Under a hammer blow a hanger rod moves down through its guide block against a coil spring. After 40 mm the spring has had enough, and a solid stop must take over. That stop is your part.

The rod is 69.9 mm in diameter. The spring around it is 90 mm inside. As fitted, the spring is 285 mm long between the block's flat top and the underside of a steel cap that travels with the rod. The stop travels with this cap and lands on the block. A bronze bush, 80 mm outside, lies flush in the block's top around the rod.

Allow 100 kN in a blow. The stop must touch neither rod nor spring as it moves. Scale gets in. Twelve a year.

The only free room is the ring between a 69.9 mm rod and a 90 mm spring, so the stop is a sleeve. Its length follows from the travel: 285 − 40 = 245 mm.

I turn it from S355 tube, 72.9 mm inside and 85 mm outside. That leaves 1.5 mm to the rod and 2.5 mm to the spring on each side, and a wall of 6 mm. The larger gap faces the spring, which can bow a little when squeezed.

The landing face has only a 0.5 mm chamfer and keeps 1,368 mm². At 100 kN that is 73 MPa, far below yield. It reaches past the 80 mm bush, so the block's steel shares the blow with the bronze. The other end has a 2 mm chamfer for the weld to the cap. S355 welds well, and a stop that lands flat needs no hardening.

CAD program (FreeCAD, mm):

```python
"""Stop sleeve."""

import FreeCAD as App
import Part
from FreeCAD import Vector

GIVE = 40
HANGER_SPRING = (150, 30, 285)

length = HANGER_SPRING[2] - GIVE

tube = Part.makeCylinder(85 / 2, length)
bottom = [e for e in tube.Edges if abs(e.CenterOfMass.z) < 0.01]
tube = tube.makeChamfer(0.5, bottom)
top = [e for e in tube.Edges if abs(e.CenterOfMass.z - length) < 0.01]
tube = tube.makeChamfer(2, top)
tube = tube.cut(Part.makeCylinder(72.9 / 2, length + 2, Vector(0, 0, -1)))

result = tube
Part.show(result)
```
